- 150 a year are needed of the moving part of a 10 mm vertical lift. It joins a rail's runner to a yoke with three wafer pins.
- Datum: middle of the runner's mounting face; x up, y toward the screw, z away from the rail.
- Runner, 40 x 20 mm: M3 threads, 3 mm deep, at (±8, ±7.5); ground reference side at y 10.
- Yoke: rests at x 34, y ±13, z 0 to 12; M3 holes at y ±4 and Ø2.5 dowel holes at y ±10, all at z 6. Its farthest pin stands 76 mm from there in z, and the pins must be level.
- Lead nut: Ø9, axis at y 26, z 6; M2.5 flange holes at y 19 and 33. Thrust 80 N at most.
- Stops: a bumper is met at x 23 at the top of the lift and another at x -23 at the bottom, both at z -3.5 to -0.5. The runner's end caps mustn't touch them.
- At the lowest position, the drive block reaches x 14 at y 17 to 35.

Squareness matters most here. The yoke's seat is only 12 mm deep and the farthest pin stands 76 mm away, so an error across the seat grows about six times at that pin. I mill the part from 6061 flat bar and cut runner face, shoulder and yoke seat in one set-up. It is black anodised.

The shoulder, 26 mm long and 3 mm high, is held against the runner's ground side while the screws are tightened. Their heads sink 8.5 mm, so M3 x 6 screws pass 3.5 mm of metal and enter the runner by 2.5 mm.

Ribs beyond the runner's ends meet the bumpers and keep them off its caps.

A 10 mm thick lug carries the nut, above the drive block. Its Ø9.4 bore leaves 2.6 mm of the 12 mm width. Half the thrust at one screw gives 40 x 7 / (2.6 x 10² / 6) = 6.5 MPa there, which is little.

The model, in OpenSCAD:

```openscad
// Lift slide. Its upper end is the yoke's seat, square to runner face and shoulder: that sets the plane of the pins.

$fn = 96;
eps = 0.01;

// rotations that turn a tool's z axis: DOWN to -z, toward the rail, and LEFT to -x, which is down in the machine
DOWN = [180, 0, 0];
LEFT = [0, -90, 0];
BOTH = [-1, 1];
PITCH = [[2.5, 0.45], [3, 0.5]];
CLEARANCE = 3.4;  // ISO 273 medium, for M3
COUNTERBORE = 6;
CORNER_R = 3.5;  // inside corners of milled outlines
TIGHT_R = 2.5;
CHIP_ROOM = 1;  // drilled past a reamer
POINT = 0.19;  // length of a 140 degree drill point, for each mm of diameter
DOWEL_L = 8;
DOWEL_DEEP = DOWEL_L / 2 + 0.5;
DOWEL_TIGHT = 2.48;
RUNNER_W = 20;
RUNNER_H = 10;
RUNNER_HOLES = [for (a = BOTH, b = BOTH) [8 * a, 7.5 * b]];
SLIDE_T = 12;
SLIDE_GRIP = 3.5;
DATUM_L = 26;  // a carriage's shoulder, which lies against the runner's ground reference side
DATUM_H = 3;
DATUM_BACK = RUNNER_W / 2 + 3;
STRIKER_FROM = 20.5;  // its ribs beyond the runner's wipers, which meet the stops
STRIKER_REACH = 23;
LUG_T = 10;  // carries the nut
LUG_W = 20;
RAIL_STOP_W = 18;
AXIS_H = 16;
NUT_HOLE_D = 9.4;  // the nut finds its screw before it is tightened
NUT_SCREW = 7;
NUT_TAP = 6.2;
LIFT_DOWN = 2.5;
LIFT_UP = 7.5;
YOKE_Z = 118.5;
LIFT_Y = 12;  // middle of the rail
LIFT_Z = 87;
LIFT_SCREW_Y = -14;
LIFT_RUNNER_Z = LIFT_Z - (LIFT_UP - LIFT_DOWN) / 2;
LIFT_LUG_Z = 105;
YOKE_SCREWS = [for (s = BOTH) 4 * s];  // from the middle of the rail
YOKE_TAP = 6.5;
YOKE_DOWELS = [for (s = BOTH) 10 * s];

top = YOKE_Z - LIFT_RUNNER_Z;
lug = LIFT_LUG_Z - LIFT_RUNNER_Z;
screw = LIFT_Y - LIFT_SCREW_Y;
half = DATUM_BACK;


module block(xs, ys, zs) {
    translate([xs[0], ys[0], zs[0]])
        cube([xs[1] - xs[0], ys[1] - ys[0], zs[1] - zs[0]]);
}

module drill(points, way, d, depth) {
    for (point = points)
        translate(point) rotate(way) translate([0, 0, -eps])
            cylinder(d = d, h = depth + eps);
}

// A blind thread; its core hole goes run_out pitches deeper.
module tap(points, way, d, depth, run_out = 3) {
    pitch = lookup(d, PITCH);
    drill(points, way, d, depth);
    drill(points, way, d - pitch, depth + run_out * pitch);
}

// A blind fit; its drill goes deeper than the reamer, and leaves its point.
module ream(points, way, d, depth) {
    core = round((d - 0.1) * 10) / 10;
    deep = depth + CHIP_ROOM;
    drill(points, way, d, depth);
    for (point = points)
        translate(point) rotate(way) rotate_extrude()
            polygon([[0, -eps], [core / 2, -eps], [core / 2, deep], [0, deep + POINT * core]]);
}

module counterbore(points, way, through, sink) {
    drill(points, way, CLEARANCE, through + eps);
    drill(points, way, COUNTERBORE, sink);
}

// Fills an inside corner at the origin, between +x and +y.
module inside_corner(r) {
    difference() {
        translate([-eps, -eps]) square(r + eps);
        translate([r, r]) circle(r);
    }
}

module outline() {
    translate([-STRIKER_REACH, -half]) square([top + STRIKER_REACH, 2 * half]);
    translate([lug, 0]) square([LUG_T, screw + LUG_W / 2]);
    translate([lug + LUG_T, half]) inside_corner(TIGHT_R);
    translate([lug, half]) mirror([1, 0]) inside_corner(CORNER_R);
}

// The shoulder is held against the runner's reference side while the screws are tightened.
// The strikers keep the stops off the runner's caps.
module runner_seat() {
    block([-DATUM_L / 2, DATUM_L / 2], [RUNNER_W / 2, DATUM_BACK], [-DATUM_H, eps]);
    for (xs = [[-STRIKER_REACH, -STRIKER_FROM], [STRIKER_FROM, STRIKER_REACH]])
        block(xs, [-RAIL_STOP_W / 2, RAIL_STOP_W / 2], [-DATUM_H, eps]);
}

module nut_seat(x, y, way) {
    z = AXIS_H - RUNNER_H;
    drill([[x, y, z]], way, NUT_HOLE_D, LUG_T + eps);
    tap([for (s = BOTH) [x, y + NUT_SCREW * s, z]], way, 2.5, NUT_TAP);
}


difference() {
    union() {
        linear_extrude(SLIDE_T) outline();
        runner_seat();
    }
    counterbore([for (p = RUNNER_HOLES) [p[0], p[1], SLIDE_T]], DOWN, SLIDE_T, SLIDE_T - SLIDE_GRIP);
    nut_seat(lug + LUG_T, screw, LEFT);
    tap([for (y = YOKE_SCREWS) [top, y, SLIDE_T / 2]], LEFT, 3, YOKE_TAP);
    ream([for (y = YOKE_DOWELS) [top, y, SLIDE_T / 2]], LEFT, DOWEL_TIGHT, DOWEL_DEEP);
}
```
